- A robot's leads and its vacuum tube enter the control cabinet through a slot in the cabinet's top. This part closes the slot round them.
- Slot: 450 × 80 mm, corner radius 12, through a 12 mm plate. Datum: its centre, x along it.
- Two 40 mm wide steel tubes cross below, flush with the plate's underside, at x = ±100. Each has M4 threads at y = ±25.
- Cable glands: M32 at (43, 12), M20 at (−48, 0), M12 at (0, ±18).
- Their threads are 10, 9 and 8 mm long, and their locknuts 7, 6 and 5 mm high.
- Drips on the cabinet's top must not reach the drives below; a bead of sealant may be used.
- Load: the weight and the pull of the leads.
- Needed: 200 a year.

The glands set the thickness. A 3 mm plate leaves 7, 6 and 5 mm of thread below it, exactly the height of each locknut; anything thicker would cost thread.

The plate drops into the slot and rests on the two tubes, so they carry the leads' weight and the four M4 screws only hold it down. It measures 447 × 77 mm with 10.5 mm corners. That leaves an even 1.5 mm gap all round, which the sealant fills. That bead alone does not keep the drives dry: the plate's top lies 9 mm below the cabinet's, so drips gather on it, and all eight holes are wider than their threads. So each gland's flange and each screw's head is bedded in the same sealant. Tightening squeezes it to a film, so it costs the glands no thread.

Mild steel, laser-cut and powder coated, suits a flat piece with eight round holes. The gland holes are 0.3 mm over their threads, and the screw holes 4.5 mm. Once the screws and the bead are out, the plate lifts with its glands and their sealant in place. When it goes back, the bead and the sealant under the screws' heads are laid afresh.

The part in build123d (millimetres):

```python
"""Gland plate. It lies in the cable slot, on the bearers, which are the two steel tubes. The slot's centre is at x = 0, y = 280 here, and the plate's underside at z = 0."""

import math
from build123d import *

CLEAR = {2.5: 2.9, 3: 3.4, 4: 4.5, 5: 5.5, 6: 6.6, 8: 9, 10: 11, 12: 13.5, 16: 17.5}


def grid(du, dv, u=0, v=0):
    return [(u - du / 2, v - dv / 2), (u + du / 2, v - dv / 2), (u + du / 2, v + dv / 2), (u - du / 2, v + dv / 2)]


def oblong(u0, u1, v0, v1, r):
    return [(u0, v0, r), (u1, v0, r), (u1, v1, r), (u0, v1, r)]


def outline(corners):
    """A closed wire through corners (u, v, radius), or a circle of that diameter."""
    if not isinstance(corners, list):
        return Wire.make_circle(corners / 2)
    bends = []
    for k, corner in enumerate(corners):
        a, p, b = (Vector(*c[:2]) for c in (corners[k - 1], corner, corners[(k + 1) % len(corners)]))
        r, da, db = (*corner, 0)[2], (a - p).normalized(), (b - p).normalized()
        half = math.radians(da.get_angle(db)) / 2
        bends.append((p + da * r / math.tan(half), p + (da + db).normalized() * (r / math.sin(half) - r), p + db * r / math.tan(half)))
    edges = []
    for (a, m, b), (c, _, _) in zip(bends, bends[1:] + bends[:1]):
        if (a - b).length > 1e-6:
            edges.append(Edge.make_three_point_arc(a, m, b))
        if (b - c).length > 1e-6:
            edges.append(Edge.make_line(b, c))
    return Wire(edges)


def inset(corners, d):
    """The counter-clockwise outline with each side moved in by d."""
    out = []
    for k, corner in enumerate(corners):
        a, p, b = (Vector(*c[:2]) for c in (corners[k - 1], corner, corners[(k + 1) % len(corners)]))
        n1, n2 = (Vector(-w.Y, w.X).normalized() for w in (p - a, b - p))
        q, r = p + (n1 + n2) * (d / (1 + n1.dot(n2))), (*corner, 0)[2]
        out.append((q.X, q.Y, r and max(2, r - math.copysign(1, n1.cross(n2).Z) * d)))
    return out


def prism(plane, corners, low, high):
    return Solid.extrude(plane.offset(low) * Face(outline(corners)), plane.z_dir * (high - low))


def revolved(profile, plane=Plane.XY):
    """A solid of revolution from corners (radius, height[, fillet])."""
    return plane * Solid.revolve(Plane.XZ * Face(outline(list(profile))), 360, Axis.Z)


def planes_at(plane, points):
    return [Plane(plane.from_local_coords(p), plane.x_dir, plane.z_dir) for p in points]


def copies(plane, points, profile):
    return [revolved(profile, place) for place in planes_at(plane, points)]


def plain_holes(points, d, low, high, plane=Plane.XY):
    add(copies(plane, points, [(0, low), (d / 2, low), (d / 2, high), (0, high)]), mode=Mode.SUBTRACT)


CABLE_SLOT = oblong(-225, 225, 240, 320, 12)
BEARER_XS = (100, -100)
GLAND_SHEET = 3
GLAND_SCREWS = grid(2 * BEARER_XS[0], 50, 0, 280)
GLAND_PLATE = inset(CABLE_SLOT, 1.5)
TRUNK_GLANDS = {"Power gland": (32, [(43, 292)]), "Encoder gland": (20, [(-48, 280)]), "Small gland": (12, [(0, 262), (0, 298)])}

with BuildPart() as plate:
    add(prism(Plane.XY, GLAND_PLATE, 0, GLAND_SHEET))
    # All these holes are wider than their threads; sealant under the screws' heads and the glands' flanges keeps drips out
    plain_holes(GLAND_SCREWS, CLEAR[4], 0, GLAND_SHEET)
    for m, places in TRUNK_GLANDS.values():
        plain_holes(places, m + 0.3, 0, GLAND_SHEET)

result = plate.part
```
